The cover protects the controller on a small robot's back and holds its main switch.

In mm: x from the middle, y rearward, z from the floor. The body plate's rear face is y 21.
- Two hexagon standoffs, 4 across flats, 5 long, tapped M2, at x ±31.5, z 189.
- Screw heads, 4 wide, at x ±26, z 187.
- Servo plugs reach y 44, in rows at z 173.5 and 199.5. Between the rows the supply's plug reaches y 45.2, at x -20.3 to -10.3 and z 181.4 to 191.6. Leads enter from below, and from both sides at z 195 to 201.
- Micro-USB socket facing right at y 28.9, z 178.7; the plug's grip is 7 by 10.5.
- Rocker switch at x 0, z 188: cut-out 19.4 by 13, flange 21 by 15, 20 deep. Its rocker stands 5 off the panel, and the floor must not press it when the robot falls on its back.
- The battery draws out below z 165.
- Room: to y 75 and z 215. But at x ±25.5 to ±29 two brackets reach back over the plate, to y 27, and down to z 209.5. On both sides the shoulders' screw heads swing past at x ±35.9.
- 200 a year.

A hollow shell with a sunk switch and side openings, 200 times a year, is work for a printer. I print it in PLA, standing on its rim, with walls of 1.6 mm. The roof and the switch's panel then hang over the hollow and need supports, which come out through the open rim.

The switch decides the depth. Its body fits between the two rows of plugs and beside the supply's plug, so it can sit deep: the panel is at y 54.6, in a well, while the cover's ridge reaches y 65. The rocker ends near y 59.6, which at its lower edge is 1.3 mm inside the plane across this ridge and a lower one at y 61. The well leaves 1.4 mm round the cut-out, which takes the flange.

The underside is open for the leads, and begins at z 167, above the battery's way out. Notches 6 mm deep at the rim pass the arms' leads. An opening of 8 by 11.6 mm in the right flank takes the USB plug's grip.

Each lug has a hexagonal socket 5 mm deep that goes over its standoff, so the standoff locates the cover and the screw only holds it. That leaves 1.5 mm under the screw's head. The rim is recessed over the two screw heads.

The part in build123d (millimetres):

```python
"""Back cover."""

from build123d import *

SHEET = 2  # extruded acrylic to ISO 7823-2, within 0.2
M2_HOLE = 2.2
HEAD_ROOM = 4.6  # counterbore for an M2 pan head
NUT_FLATS = 4
WALL = 1.6  # of printed shells
SERVO_EAR_T = 2.5
HORN_TOP = 15
FORK = 19  # y of the body plate's front face
BOX_IN = 9
BOX_OUT = BOX_IN + SHEET
SHOULDER_X = 48.5
PITCH_SERVO_X = SHOULDER_X - BOX_OUT - HORN_TOP
SIDE_X = PITCH_SERVO_X + SERVO_EAR_T + SHEET / 2
BACK_LUG = (31.5, 189)
SIDE_SCREWS = (163, 187)
FACE = -(FORK + SHEET)
BACK_Y = 65
BLEND = 0.5
BACK_BLEND = 1.2
BACK_HALF_W = 28
BACK = [(-FACE, 167), (52, 167), (52.5, 172), (61, 183), (59, 190), (BACK_Y, 202), (53, 208.6), (-FACE, 208.6)]
BACK_ROOM = [(-FACE, 166), (50.4, 166), (50.9, 172.6), (59.2, 183.3), (57.3, 190.2), (62.9, 201.3), (52.6, 207), (-FACE, 207)]
BACK_LEAD_NOTCH = (27, 194.5, 201)  # to y, from and to z
BACK_LUG_D, BACK_LUG_H, USB_OPENING = 7.8, 6.5, (8, 11.6)  # the opening takes a micro-USB plug's grip
SWITCH_Y, SWITCH_Z, SWITCH_CUT = 54.6, 188, (19.4, 13)  # the 21 x 15 rocker's standard cut-out, in a well that keeps the rocker off the floor in a fall
SWITCH_WELL = 1.4  # room round the cut-out
BOARD_T = 1.6
BOARD_Z = 186.5
BOARD_STAND = 5
BOARD_Y = FORK + SHEET + BOARD_STAND + BOARD_T  # the face that carries the parts
USB_AT, USB_HIGH = (22.3, -7.8), 2.5  # standard micro-USB socket
LOW = (Align.CENTER, Align.CENTER, Align.MIN)


def prism(x0, x1, profile, mode=Mode.ADD):
    """A side profile (y, z), drawn out from x0 to x1."""
    with BuildSketch(Plane.YZ.offset(x0), mode=Mode.PRIVATE) as side:
        Polygon(*profile, align=None)
    extrude(side.sketch, amount=x1 - x0, dir=(1, 0, 0), mode=mode)


def prisms(blocks, mode=Mode.ADD, seat=None, blend=BLEND):
    """Such profiles on both sides of the middle. Where seat gives the y of the face that they stand on, their flanks' other edges are blended."""
    for x0, x1, profile in blocks:
        for span in [(x0, x1), (-x1, -x0)] if x0 else [(-x1, x1)]:
            with BuildPart(mode=Mode.PRIVATE) as one:
                prism(*span, profile)
                if seat is not None:
                    fillet([edge for edge in one.edges().filter_by(Plane.YZ) if abs(edge.center().Y - seat) > 0.01], blend)
            add(one.part, mode=mode)


def block(xs, ys, zs, mode=Mode.ADD):
    with Locations([tuple(sum(span) / 2 for span in (xs, ys, zs))]):
        Box(*(abs(b - a) for a, b in (xs, ys, zs)), mode=mode)


def bore(at, way, d, depth, mode=Mode.SUBTRACT):
    with Locations(Plane(at, z_dir=way)):
        Cylinder(d / 2, depth, align=LOW, mode=mode)


def head_rooms(way):
    """Room for the frame's screw heads in the rim of the cover on the front (-1) or rear (1) plate."""
    face, half = way * (FORK + SHEET), HEAD_ROOM / 2
    for x in (-SIDE_X, SIDE_X):
        for z in SIDE_SCREWS:
            block((x - half, x + half), (face, face + way * SHEET), (z - half, z + half), Mode.SUBTRACT)


notch_y, *notch_z = BACK_LEAD_NOTCH
span = lambda middle, size: (middle - size / 2, middle + size / 2)
around = lambda more: (span(0, SWITCH_CUT[0] + 2 * more), span(SWITCH_Z, SWITCH_CUT[1] + 2 * more))
with BuildPart() as cover:
    prisms([(0, BACK_HALF_W, BACK)], seat=-FACE, blend=BACK_BLEND)
    prisms([(0, BACK_HALF_W - WALL, BACK_ROOM)], Mode.SUBTRACT)
    xs, zs = around(SWITCH_WELL + WALL)  # the well, whose floor is the switch's panel
    block(xs, (SWITCH_Y - WALL, BACK_Y), zs)
    prisms([(0, BACK_HALF_W, [(BACK_Y, BACK[0][1]), *BACK[1:6]])], Mode.SUBTRACT)
    xs, zs = around(SWITCH_WELL)
    block(xs, (SWITCH_Y, BACK_Y), zs, Mode.SUBTRACT)
    xs, zs = around(0)
    block(xs, (SWITCH_Y - WALL, BACK_Y), zs, Mode.SUBTRACT)
    block((-BACK_HALF_W, BACK_HALF_W), (-FACE, notch_y), notch_z, Mode.SUBTRACT)
    block((-BACK_HALF_W, -USB_AT[0]), span(BOARD_Y + USB_HIGH / 2, USB_OPENING[0]), span(BOARD_Z + USB_AT[1], USB_OPENING[1]), Mode.SUBTRACT)
    for s in (-1, 1):  # each lug has a socket that goes over a standoff on the rear plate
        at = (s * BACK_LUG[0], -FACE, BACK_LUG[1])
        block((s * (BACK_HALF_W - WALL), at[0]), (-FACE, BACK_LUG_H - FACE), span(at[2], BACK_LUG_D))
        bore(at, (0, 1, 0), BACK_LUG_D, BACK_LUG_H, Mode.ADD)
        with BuildSketch(Plane(at, (1, 0, 0), (0, 1, 0))):
            RegularPolygon((NUT_FLATS + 0.4) / 2, 6, major_radius=False, rotation=30)
        extrude(amount=BOARD_STAND, mode=Mode.SUBTRACT)
        bore(at, (0, 1, 0), M2_HOLE + 0.2, BACK_LUG_H)
    head_rooms(1)

result = cover.part
```
